Between the piston rod of an ear syringe and its thumb ring sits a short connecting piece, 1,200 a year. Its front face is the datum and stops the stroke against the flat end of a neck, 14 mm across with a 6.5 mm hole. The 6.35 mm rod comes through that hole and must end 7 mm behind the datum. The ring is 35 mm outside and 6.5 mm wide, with a 5 mm crown radius; its centre is on the axis, 27.5 mm behind the datum. The thumb pushes with 100 N and pulls with up to 80 N. The joints at both ends are permanent. Fingers must be able to hold this piece against turning while a nut is tightened at the rod's far end.

The push should go through metal, and only the pull through solder. A flat-bottomed hole, 6.45 mm by 7 mm deep, lets the rod bear on its floor. Soft solder fills the 0.05 mm gap; an 80 N pull over about 128 mm² puts 0.6 MPa on it.

The piece is turned from free-cutting brass. Its 12 mm foot lands on the neck, and a 15 mm collar with a straight knurl gives the fingers their grip. Behind a rounded bead it tapers from 9.6 to 6.8 mm and ends at 10.7 mm.

A seat milled to the ring's own curve cuts 0.7 mm into that end. It gives about 30 mm² for silver braze, or 100 / 30 = 3.3 MPa under the push, and leaves 3 mm of solid metal above the rod's hole.

The part in CadQuery (millimetres):

```python
"""Stem."""

import cadquery as cq

solder_gap = 0.05
knurl_depth = 0.15
collar_teeth = 92
thumb_d = 35
thumb_crown = 5
thumb_z = 27.5  # from the stem's stop face
collar_d, collar_from, collar_to, collar_edge = 15, 1.2, 2.6, 0.25
stem_foot_d = 12
stem_bead_d, stem_bead_h, stem_bead_r, stem_blend = 13.4, 4.6, 1.3, 0.4
stem_root_d, stem_end_d, stem_l = 9.6, 6.8, 10.7
stem_hole_l = 7  # takes the rod at its full diameter
rod_d = 6.35  # 1/4 in bar
stem_hole_d = rod_d + 2 * solder_gap


def corner(r, z):
    """Selects the sketch's corner nearest to this point (r, z)."""
    return cq.selectors.NearestToPointSelector((r, z))


def knurl(d, teeth, z0, z1):
    """The grooves of a straight knurl."""
    return (
        cq.Workplane("XY", origin=(0, 0, z0))
        .polarArray(d / 2, 180 / teeth, 360, teeth)
        .polygon(4, 2 * knurl_depth)
        .extrude(z1 - z0)
    )


def turned_stem():
    profile = (
        cq.Sketch()
        .polygon([
            (stem_hole_d / 2, 0), (stem_foot_d / 2, 0), (collar_d / 2, collar_from), (collar_d / 2, collar_to),
            (stem_bead_d / 2, collar_to), (stem_bead_d / 2, stem_bead_h), (stem_root_d / 2, stem_bead_h),
            (stem_end_d / 2, stem_l), (0, stem_l), (0, stem_hole_l), (stem_hole_d / 2, stem_hole_l),
            (stem_hole_d / 2, 0),
        ])
        .vertices(corner(stem_bead_d / 2, stem_bead_h))
        .fillet(stem_bead_r)
        .reset()
        .vertices(corner(collar_d / 2, collar_to))
        .chamfer(collar_edge)
        .reset()
        .vertices(corner(stem_bead_d / 2, collar_to) + corner(stem_root_d / 2, stem_bead_h))
        .fillet(stem_blend)
        .reset()
    )
    return cq.Workplane("XZ").placeSketch(profile).revolve(360, (0, 0, 0), (0, 1, 0))


ring_r = thumb_d / 2 - thumb_crown
ring_seat = (
    cq.Workplane("XY", origin=(0, 0, thumb_z))
    .moveTo(ring_r, 0)
    .circle(thumb_crown)
    .revolve(360, (0, 0, 0), (0, 1, 0))
)

# revolve takes its axis from the workplane's origin, which moveTo leaves in place
stem = turned_stem().cut(knurl(collar_d, collar_teeth, 0, collar_to)).cut(ring_seat)

result = stem
```
